The last gear of a steering servo is also its output shaft. Datum: shaft axis, underside of the lower bearing.

- Lower bearing 5×11×3, on a fixed post from z 0; upper bearing 6×10×2.5, from z 6.5.
- Driving pinion: 11 teeth, module 0.5, shift +0.4, 20°, z 1.2 to 4.6, centres 11.0, ratio 3:1. A Ø15.3 wheel above it fills z 4.6 to 6.2.
- Housing: wall radius 8.7, ceiling z 4.7. Opposite the pinion a recess rises to z 6.7. Its two end flats, radius 5.4 to 8.3 with outer corners rounded 1.3, lie parallel to the ±100° lines and 1.2 beyond them; they must stop the shaft. The shaft leaves through a Ø6.2 hole, z 9.2 to 9.9.
- Sensor blade: split, 1.8 thick, 3 wide, top z 5.2; midway between the stops its width points at the pinion; no play.
- Horn: 25-tooth Ø5.9 spline, M3 screw, above z 10.2.

Stall: 1.18 N·m with 59 N sideways at z 12.8. Dusty air. 10,000 a year.

Wheel, shaft and stop are one piece, so no joint lies between pinion and horn. It is stainless 420 at 45 HRC, turned from both ends, milled for lug and slot, hobbed, spline shaved, hardened, and ground on both bearing seats.

- The wheel has 33 teeth and is 3 mm thick, from z 1.2. A Ø12.8 skirt below it lets the lower bearing reach up inside the wheel, which saves height.
- The upper journal is Ø5.99. Its shoulder stops 0.15 under the bearing as end float.
- A lug 2.4 wide and 7 mm in radius meets the flats squarely: 194 N on 2.28 mm², 85 MPa. It points away from the pinion, so the high wheel never meets it.
- The slot is 1.76 wide, so the 1.8 blade springs in.
- A Ø5 neck gives the spline tool its run-out. With the M3 thread inside, 1.18 N·m twists it with 1,180 / 21.4 = 55 MPa.
- The thread is 5.5 deep, and solid metal remains above the slot.
- Both bearings are open, and the neck leaves 0.6 mm free all round in the housing's Ø6.2 hole, where dust would fall into the upper one. So an oiled felt washer, Ø6 inside, Ø9 outside and 0.8 thick, goes over the spline before the horn and covers the hole. It lifts the shaft through its end float, which opens the gap between housing and horn from 0.3 to 0.45. Felt 0.5 thick would barely touch there; this is still squeezed by 0.35.

CAD program (FreeCAD, mm):

```python
"""Output gear."""

import math
import FreeCAD as App
import Part
from FreeCAD import Vector

LIGHT_PRESS = 0.01
SLIP = 0.01
LEAD_IN = 0.3
END_FLOAT = 0.15
RING_RELIEF = 0.2
LOWER_RELIEF_D = 9.6


class Gear:
    def __init__(self, module, teeth, shift, backlash=0.0):
        self.module, self.teeth, self.shift, self.backlash = module, teeth, shift, backlash

    @property
    def tip_d(self):
        return self.module * (self.teeth + 2 + 2 * self.shift)

    @property
    def root_d(self):
        return self.module * (self.teeth - 2.5 + 2 * self.shift)

    def half_tooth(self, radius):
        """Half the angle that a tooth takes up at this radius, in degrees."""
        alpha, pitch_r = math.radians(PRESSURE_ANGLE), self.module * self.teeth / 2
        thickness = self.module * (math.pi / 2 + 2 * self.shift * math.tan(alpha)) - self.backlash
        local = math.acos(min(1, pitch_r * math.cos(alpha) / radius))
        return math.degrees(thickness / (2 * pitch_r) + math.tan(alpha) - alpha - math.tan(local) + local)


PRESSURE_ANGLE = 20
CLOSE_BACKLASH = 0.02
OUTPUT_WHEEL = Gear(0.5, 33, -0.4, CLOSE_BACKLASH)
UPPER_BEARING, LOWER_BEARING = (6, 10, 2.5), (5, 11, 3)  # MR106 and 685, both open: bore, outside, width
UPPER_BEARING_Z = 23.5  # this and OUTPUT_Z are counted from the underside of the servo's case, all other heights from the brief's datum
OUTPUT_Z, SKIRT_D, SKIRT_H, OUTPUT_FACE = 17, 12.8, 1.2, 3
WHEEL_TOP, HUB_TOP = SKIRT_H + OUTPUT_FACE, UPPER_BEARING_Z - END_FLOAT - OUTPUT_Z
HUB_D, UNDERCUT_D, UNDERCUT_W = 6.4, 5.8, 0.5
STOP_LUG_R, STOP_LUG_W, STOP_LUG_TOP, STOP_LUG_FILLET = 7, 2.4, 6.1, 2.1  # its flat sides meet the stops, with 85 MPa at stall
NECK_D, NECK_FROM, NECK_W, JOURNAL_TAPER = 5, 9, 0.8, 0.4  # run-out for the spline; a felt washer under the horn covers the gap round it
OUTPUT_L = 13.8
SPLINE_TEETH, SPLINE_D, SPLINE_ROOT_D, SPLINE_LAND, SPLINE_CHAMFER = 25, 5.9, 5.2, 0.1, 0.5  # 25T servo spline
HORN_SCREW_D, HORN_SINK_D = 3, 3.5
HORN_THREAD_L, HORN_DRILL_D, HORN_DRILL_L = 5.5, 2.5, 6.5
DRIVE_SLOT_L, DRIVE_SLOT_W, DRIVE_SLOT_TOP = 4.4, 1.76, 5.6  # in line with the stop lug; the potentiometer's split blade springs into it by 0.04


def polar(radius, angle, z=0):
    return Vector(radius * math.cos(math.radians(angle)), radius * math.sin(math.radians(angle)), z)


def drill_point(d):
    """Height of the cone that a 118 degree drill leaves."""
    return d / 2 / math.tan(math.radians(59))


def line(a, b):
    return Part.LineSegment(a, b).toShape()


def arc(a, b, c):
    return Part.Arc(a, b, c).toShape()


def stop_lug_outline(z=0):
    """The hub of the output gear with its lug."""
    hub_r, half_w = HUB_D / 2, STOP_LUG_W / 2
    # centre of the fillet between the hub and the side of the lug
    fillet_y = half_w + STOP_LUG_FILLET
    fillet_angle = math.degrees(math.asin(fillet_y / (hub_r + STOP_LUG_FILLET)))
    centre = polar(hub_r + STOP_LUG_FILLET, fillet_angle, z)
    on_hub = polar(hub_r, fillet_angle, z)
    on_fillet = centre + polar(STOP_LUG_FILLET, (180 + fillet_angle + 270) / 2)
    on_side = Vector(centre.x, half_w, z)
    corner = Vector(math.sqrt(STOP_LUG_R ** 2 - half_w ** 2), half_w, z)

    def other_side(p):
        return Vector(p.x, -p.y, p.z)

    return Part.Face(Part.Wire([
        arc(other_side(corner), Vector(STOP_LUG_R, 0, z), corner),
        line(corner, on_side),
        arc(on_side, on_fillet, on_hub),
        arc(on_hub, Vector(-hub_r, 0, z), other_side(on_hub)),
        arc(other_side(on_hub), other_side(on_fillet), other_side(on_side)),
        line(other_side(on_side), other_side(corner)),
    ]))


def drive_slot_outline():
    r = DRIVE_SLOT_W / 2
    x = DRIVE_SLOT_L / 2 - r
    return Part.Face(Part.Wire([
        line(Vector(-x, -r, 0), Vector(x, -r, 0)),
        arc(Vector(x, -r, 0), Vector(x + r, 0, 0), Vector(x, r, 0)),
        line(Vector(x, r, 0), Vector(-x, r, 0)),
        arc(Vector(-x, r, 0), Vector(-x - r, 0, 0), Vector(-x, -r, 0)),
    ]))


def flank_curve(points):
    curve = Part.BSplineCurve()
    curve.interpolate(points)
    return curve.toShape()


def teeth_outline(gear, z=0):
    """Involute teeth, the first of them on +x."""
    root, tip, pitch = gear.root_d / 2, gear.tip_d / 2, 360 / gear.teeth
    start = max(root, gear.module * gear.teeth / 2 * math.cos(math.radians(PRESSURE_ANGLE)))
    radii = [start + (tip - start) * (k / 4) ** 1.5 for k in range(5)]
    foot, edges = gear.half_tooth(start), []
    for middle in (k * pitch for k in range(gear.teeth)):
        rise, fall = ([polar(r, middle + side * gear.half_tooth(r), z) for r in radii] for side in (-1, 1))
        if start > root:
            edges.append(line(polar(root, middle - foot, z), rise[0]))
        edges.append(flank_curve(rise))
        edges.append(arc(rise[-1], polar(tip, middle, z), fall[-1]))
        edges.append(flank_curve(fall[::-1]))
        if start > root:
            edges.append(line(fall[0], polar(root, middle + foot, z)))
        edges.append(arc(*(polar(root, middle + a, z) for a in (foot, pitch / 2, pitch - foot))))
    return Part.Face(Part.Wire(edges))


def spline_corners(z=0):
    pitch, land = 360 / SPLINE_TEETH, math.degrees(SPLINE_LAND / SPLINE_D)
    tooth = [(SPLINE_ROOT_D, land - pitch / 2), (SPLINE_D, -land), (SPLINE_D, land), (SPLINE_ROOT_D, pitch / 2 - land)]
    return [polar(d / 2, k * pitch + angle, z) for k in range(SPLINE_TEETH) for d, angle in tooth]


def polygon(points):
    return Part.Face(Part.makePolygon(points + points[:1]))


def turned(points):
    """Round piece, from the (diameter, height) pairs of its half section."""
    section = polygon([Vector(d / 2, 0, z) for d, z in points])
    return section.revolve(Vector(0, 0, 0), Vector(0, 0, 1), 360)


journal_d, spline_from = UPPER_BEARING[0] - SLIP, NECK_FROM + NECK_W
_, seat_d, seat_h = LOWER_BEARING

# spline with its chamfered tip
spline = polygon(spline_corners(spline_from)).extrude(Vector(0, 0, OUTPUT_L - spline_from))
tip_d, over = SPLINE_D - 2 * SPLINE_CHAMFER, 2 * SPLINE_CHAMFER
spline = spline.cut(turned([(tip_d, OUTPUT_L), (tip_d + 2 * over, OUTPUT_L - over), (tip_d + 2 * over, OUTPUT_L)]))

# neck, journal, hub with its stop lug, wheel and skirt
shaft = turned([(0, STOP_LUG_TOP), (HUB_D, STOP_LUG_TOP), (HUB_D, HUB_TOP), (UNDERCUT_D, HUB_TOP), (UNDERCUT_D, HUB_TOP + UNDERCUT_W), (journal_d, HUB_TOP + UNDERCUT_W),
                (journal_d, NECK_FROM - JOURNAL_TAPER), (SPLINE_D, NECK_FROM), (NECK_D, NECK_FROM), (NECK_D, spline_from), (0, spline_from)])
stop_lug = stop_lug_outline(WHEEL_TOP).extrude(Vector(0, 0, STOP_LUG_TOP - WHEEL_TOP))
wheel = teeth_outline(OUTPUT_WHEEL, SKIRT_H).extrude(Vector(0, 0, OUTPUT_FACE))
skirt = Part.makeCylinder(SKIRT_D / 2, SKIRT_H)
gear = wheel.multiFuse([skirt, stop_lug, shaft, spline]).removeSplitter()

# from below: seat of the lower bearing, and slot for the potentiometer with its lead-in
seat_d, relief_h = seat_d - LIGHT_PRESS, seat_h + RING_RELIEF
gear = gear.cut(turned([(0, 0), (seat_d + 2 * LEAD_IN, 0), (seat_d, LEAD_IN), (seat_d, seat_h), (LOWER_RELIEF_D, seat_h), (LOWER_RELIEF_D, relief_h), (0, relief_h)]))
gear = gear.cut(drive_slot_outline().extrude(Vector(0, 0, DRIVE_SLOT_TOP))).removeSplitter()
slot_mouth = [e for e in gear.Edges
              if abs(e.CenterOfMass.z - relief_h) < 0.01 and e.BoundBox.DiagonalLength < DRIVE_SLOT_L]
gear = gear.makeChamfer(LEAD_IN, slot_mouth)

# from above: M3 thread for the horn's screw
thread_z, drill_z = OUTPUT_L - HORN_THREAD_L, OUTPUT_L - HORN_DRILL_L
gear = gear.cut(turned([(0, OUTPUT_L), (HORN_SINK_D, OUTPUT_L), (HORN_SCREW_D, OUTPUT_L - (HORN_SINK_D - HORN_SCREW_D) / 2), (HORN_SCREW_D, thread_z), (HORN_DRILL_D, thread_z),
                        (HORN_DRILL_D, drill_z), (0, drill_z - drill_point(HORN_DRILL_D))]))

result = gear
Part.show(result)
```
